We need a panel that closes the signal port at the back of a robot's base and carries two bought fittings. The port is a flat pad, 108 wide and 180 high with 8 mm corners, round a window 70 × 140. Take the pad's centre as datum. It has four M6 threads, 12 deep, at ±45 across and ±81 up.

The fittings are a cable connector with an M36 thread, a 48 mm flange in front and a nut 44 across flats behind, and an air inlet with an M20 thread, a 26 mm hexagon in front and a 24 mm nut behind. Both nuts must go into the window. The connector can clamp up to 18 mm.

Someone will trip over the cable: allow a pull of 200 N. The hall is splashed with product. 200 a year.

This is a flat part with round holes, so I laser cut it from 4.76 mm S235 sheet and paint it. It has the pad's own outline, 108 × 180 with 8 mm corners, and four 6.6 mm holes over the threads.

The connector goes 30 mm above the centre and the inlet 40 mm below. Behind the plate the larger nut measures 51 mm over its corners. It then stays 14 mm inside the top of the window, and the small one 16 mm inside the bottom. That leaves 30 mm between the two for a spanner. The holes are 36.5 and 20.5 mm, half a millimetre over the threads, so paint on their edges does no harm.

The cable's pull is small for this sheet. Straight out, it draws the plate off the pad, so only the screws hold it, and their upper and lower pairs are 162 mm apart. The connector sits 51 mm below the upper pair, which brings 200 × 51 × 111 / 162 = 7,000 N·mm. The 71.5 mm of plate beside the connector's hole carries that at about 26 MPa, and S235 yields at 235 MPa.

CAD program (OpenSCAD, mm):

```openscad
// Signal plate.

$fn = 96;

eps = 0.5;
clear_6 = 6.6;  // ISO 273 medium
port_plate = [108, 180];
port_screws = [90, 162];
port_thick = 4.76;
corner_r = 8;
signal_d = 36;
signal_up = 30;
air_d = 20;
air_up = -40;

module oblong(size, radius) {
    offset(r = radius)
        square([size.x - 2 * radius, size.y - 2 * radius], center = true);
}

module corners(size) {
    for (x = [-1, 1], y = [-1, 1])
        translate([x * size.x / 2, y * size.y / 2])
            children();
}

module drilled(d, depth) {
    translate([0, 0, -eps])
        cylinder(d = d, h = depth + 2 * eps);
}

difference() {
    linear_extrude(height = port_thick)
        oblong(port_plate, corner_r);

    // Clearance holes for the screws
    corners(port_screws)
        drilled(clear_6, port_thick);

    translate([0, signal_up, 0])
        drilled(signal_d + 0.5, port_thick);

    translate([0, air_up, 0])
        drilled(air_d + 0.5, port_thick);
}
```
